- Job: carry the connections for a gripper on the side of a robot's forearm, over a window in the casting.
- Datum: the window's lower left corner, seen from outside; x across, y up, in mm.
- Window: 52 wide, 123 high.
- Land round it: milled flat, from (-21.6, -11.6) to (74.6, 139.6). M6 threads at (-10, 7), (62, 7), (-10, 121) and (62, 121).
- To be carried: one round socket with an M25 stem, a Ø40 cap in front and a 30 A/F nut behind; two air fittings with M16 stems and 24 A/F nuts.
- Fitters wire and pipe everything outside the casting, then close the window.
- Load: a hand pulling on plugs and hoses.
- Oil mist. 120 a year.

Wiring outside the casting means that every nut must pass through the window with the plate. That fixes where the holes can lie.

The socket's 25.5 hole is at (21, 102). Its nut measures 34.6 over the corners, so it clears the window's side and top by more than 3 mm. The two 16.5 holes for air are at (28, 55) and (28, 17), where the lower nut clears the sill by 3. They are 38 apart, which leaves 10 between the nuts.

The plate is 91 × 146 with R8 corners and stays 2.6 mm inside the land's rim. It is cut by laser from 4 mm DC01: stiff enough for a pull on a hose, with no bends or threads. Four 6.6 holes take the M6 screws. The cut edges are tumbled, so that they hold paint and don't cut hands.

CAD program (OpenSCAD, mm):

```openscad
// User plate. The brief's datum, the window's lower left corner, is at (184, 283) here. The plate's back lies on z = 0, and z points out of the casting.

$fn = 96;

CLEARANCE = 6.6;  // M6
USER_PORT = [205, 385];
AIR_PORTS = [[212, 338], [212, 300]];
USER_PORT_D = 25.5;
AIR_PORT_D = 16.5;

PANEL_T = 4;  // the user's socket and air ports are wired and piped on it before it is screwed over its window
USER_BOLTS = [for (x = [174, 246], y = [290, 404]) [x, y]];
eps = 1;

module oblong(u0, u1, v0, v1, r = 12) {
    translate([u0 + r, v0 + r])
        offset(r = r)
            square([u1 - u0 - 2 * r, v1 - v0 - 2 * r]);
}

module pierce(places, d) {
    for (at = places)
        translate([at.x, at.y, -eps])
            cylinder(d = d, h = PANEL_T + 2 * eps);
}

difference() {
    linear_extrude(PANEL_T)
        oblong(165, 256, 274, 420, 8);
    pierce(USER_BOLTS, CLEARANCE);
    pierce([USER_PORT], USER_PORT_D);
    pierce(AIR_PORTS, AIR_PORT_D);
}
```
